- One side of a parallelogram that keeps a robot's hand level; 150 a year.
- Joins two parallel pivots 1250 mm apart, with both pivots' middles in one plane.
- Lower pivot: a 40 mm pin fixed in the frame. The link turns on it on two tapered roller bearings, 40 x 68 x 19 mm, with a 62 mm lip seal and a 100 mm cap with six M6 on an 86 mm circle.
- Upper pivot: a 40 mm pin that the link holds fast, and on which the next piece turns.
- Push and pull: about 3.5 kN.
- Obstacle: at full reach a drive ring, 335 mm across, stands in the link's plane. Its centre is then 278 mm along the link from the lower pivot and 195 mm to one side.

A straight link 72 mm deep would strike the drive ring: 195 - 36 = 159 mm is less than the ring's radius of 167.5 mm. So the link bows away from it near the lower pivot, and clears it by about 70 mm.

The bow turns a plain pull into bending. With 3.5 kN some 100 mm off the line, a section about 80 mm deep and 34 mm thick sees roughly 12 MPa. That leaves room to save weight: pockets 10 mm deep on both sides leave a 14 mm web between full rims.

This curved, pocketed shape with thick ends is natural for sand casting, and ductile iron takes the shocks of hard stops. The lower eye is 50 mm thick, to hold both bearing cups and the seal. The upper lug is 40 mm thick and bored for an interference fit, so the pin can't work loose. Both bores are made in one set-up, which keeps them parallel.

The model, in build123d:

```python
"""Levelling link."""

import math
from collections import namedtuple
from build123d import *

Disc = namedtuple("Disc", "x y r")  # a round boss in an outline; a plain (x, y, r) is a corner with its radius


def polar(r, angle, start=(0, 0)):
    return (start[0] + r * math.cos(math.radians(angle)), start[1] + r * math.sin(math.radians(angle)))


def ring(d, count, first=0):
    """Places on a bolt circle."""
    return [polar(d / 2, first + 360 * k / count) for k in range(count)]


arm_length = 1250
draft = 1.2
lead_in = 1
press = 0.02
pitch = {3: 0.5, 4: 0.7, 5: 0.8, 6: 1, 8: 1.25, 10: 1.5, 12: 1.75, 16: 2, 20: 2.5}
tap_drill = {3: 2.5, 4: 3.3, 5: 4.2, 6: 5, 8: 6.8, 10: 8.5, 12: 10.2, 16: 14, 20: 17.5}
fixing_d = 6.6  # holes by which large pieces are screwed to the machine table
link_bearing = (40, 68, 19)
link_seal = (48, 62, 7)
link_cup = 14.5
link_cage = (65, 5.5)
eye_t = 50
lug_t = 40
nut_z = 2
cup_ring, cup_seat = (61, 67.8, 6), link_bearing[1] - press  # a pair stands back to back on this ring, its load centres 36 apart; the cap clamps the cups, and the locknut sets the preload
single_depth = link_bearing[2] - nut_z
cups_depth = single_depth + cup_ring[2] + link_cup
small_cap_d = 100
cap_margin = 14
small_cap_screws = ring(small_cap_d - cap_margin, 6, 30)
link_half, link_edge, pocket_depth = 17, 4, 10
level_rows = [Disc(0, 0, 61), (62, -60, 40), (300, -153, 150), (1180, -32, 40), Disc(arm_length, 0, 58), (1178, 36, 40), (335, -74, 200), (74, 4, 40)]
level_pockets = [[Disc(112, -43, 19), Disc(268, -98, 19)], [Disc(422, -99, 19), Disc(708, -60, 19)], [Disc(846, -42, 19), Disc(1136, -4, 19)]]
level_fixings = [(186, -69), (771, -34), (774, -70), (978, -25)]


def outline(rows, grow=0):
    """The face that runs anticlockwise round discs and through rounded corners, moved outward by grow."""
    sides, bends = [], []
    for a, b in zip(rows, rows[1:] + rows[:1]):
        ra, rb = (row.r if isinstance(row, Disc) else 0 for row in (a, b))
        t = math.atan2(b[1] - a[1], b[0] - a[0]) + math.asin((ra - rb) / math.dist(a[:2], b[:2]))
        normal = Vector(math.sin(t), -math.cos(t))
        sides.append((normal, normal.dot(Vector(*a[:2])) + ra + grow))
    for row, (n0, c0), (n1, c1) in zip(rows, sides[-1:] + sides, sides):
        if isinstance(row, Disc):
            centre, r = Vector(row.x, row.y), row.r + grow
        else:
            turn = n0.cross(n1).Z
            r = row[2] and math.copysign(row[2], turn) + grow
            centre = Vector((c0 - r) * n1.Y - (c1 - r) * n0.Y, (c1 - r) * n0.X - (c0 - r) * n1.X) / turn
        bends.append((centre + n0 * r, Vector(-n0.Y, n0.X), centre + n1 * r))
    edges = []
    for (start, heading, end), following in zip(bends, bends[1:] + bends[:1]):
        if (end - start).length > 1e-6:
            edges.append(Edge.make_tangent_arc(start, heading, end))
        edges.append(Edge.make_line(end, following[0]))
    return Face(Wire(edges))


def chamfered(rows):
    """The points of a turned section from (radius, z) rows; a third number is a chamfer at that corner."""
    points = []
    for before, (r, z, *c), after in zip(rows[-1:] + rows, rows, rows[1:] + rows[:1]):
        if c:
            points += [(r + (p[0] - r) * c[0] / math.dist(p[:2], (r, z)), z + (p[1] - z) * c[0] / math.dist(p[:2], (r, z))) for p in (before, after)]
        else:
            points.append((r, z))
    return points


def section(rows):
    """A half section about Z, for revolve."""
    return Face(Wire.make_polygon([(r, 0, z) for r, z in chamfered(rows)]))


def turned(rows):
    with BuildPart() as piece:
        revolve(section(rows), Axis.Z)
    return piece.part


def slab(rows, back, front, edge, grow=0, lean=draft):
    """A cast body from z = back to front, drafted both ways from the parting at z = 0, its edges rounded."""
    halves = []
    for height in (front, -back):
        with BuildPart() as half:
            if height:
                extrude(outline(rows, grow), height, dir=(0, 0, 1), taper=lean)
                if edge:
                    fillet(half.faces().sort_by(Axis.Z)[-1].edges(), edge)
        halves.append(half.part if height else None)
    with BuildPart() as body:
        if front:
            add(halves[0])
        if back:
            add(halves[1].mirror(Plane.XY))
    return body.part


def pad(r, root, top, flare=3):
    """A drafted round boss that grows from z = root to top out of a flare."""
    way = math.copysign(1, top - root)
    return turned([(0, root - way), (r + flare, root - way), (r + flare, root), (r, root + way * flare), (r - max(abs(top - root) - flare, 0) * math.tan(math.radians(2 * draft)), top), (0, top)]
                  if abs(top - root) > flare else [(0, root - way), (r + flare, root - way), (r + flare, root), (r + flare - abs(top - root), top), (0, top)])


def scoop(rows, floor, depth, edge=4, lean=8):
    """The tool that sinks a cast pocket with rounded corners from z = floor + depth down to floor."""
    return slab(rows, -depth - 1, 0, edge, lean=lean).moved(Pos(0, 0, floor + depth + 1))


def on(z, places=((0, 0),), facing=1):
    """Places on the face at z; holes made there run against its facing."""
    return Locations(*[Location((x, y, z), (0 if facing > 0 else 180, 0, 0)) for x, y in places])


def tapped(size, depth):
    """A blind coarse thread, with its tap drill three pitches deeper."""
    Hole(size / 2, depth)
    Hole(tap_drill[size] / 2, depth + 3 * pitch[size])


def seat(d, depth, mouth=lead_in):
    """A bored seat with its lead-in."""
    add(turned([(0, -depth), (d / 2, -depth), (d / 2, -mouth), (d / 2 + mouth, 0), (0, 0)]), mode=Mode.SUBTRACT)


def bearing_eye(at, face, screws, depth=cups_depth, through=eye_t, facing=1):
    """The seat of a pivot's cups, the room for the inner cone of a pair, the seat of its seal, and the threads of its cap."""
    with on(face, [at], facing):
        seat(cup_seat, depth)
        if depth == cups_depth:
            Hole(link_cage[0] / 2, depth + link_cage[1])
        Hole(link_seal[1] / 2, through + 1)
        with Locations(*screws):
            tapped(6, 12)


def link_casting(rows, pockets, cap_d, extra=0):
    """A pocketed link with a bearing eye at its foot and a pin lug at its head."""
    with BuildPart() as link:
        add(slab(rows, -link_half, link_half, link_edge))
        for pocket in pockets:
            tool = scoop(pocket, link_half - pocket_depth, pocket_depth)
            add([tool, tool.mirror(Plane.XY)], mode=Mode.SUBTRACT)
        for side in (1, -1):
            add(pad(max(cap_d / 2 + 0.5, 53), side * link_half, side * (eye_t / 2 + extra), 2))
            with Locations((arm_length, 0)):
                add(pad(48, side * link_half, side * (lug_t / 2 + extra)))
    return link.part


rows = level_rows
pockets = level_pockets
cap_d = small_cap_d
screws = small_cap_screws
fixings = level_fixings

with BuildPart() as piece:
    add(link_casting(rows, pockets, cap_d))
    bearing_eye((0, 0), eye_t / 2, screws)
    with on(lug_t / 2, [(arm_length, 0)]):
        seat(link_bearing[0], lug_t + 1)
    with on(link_half, fixings):
        Hole(fixing_d / 2)

result = piece.part
```
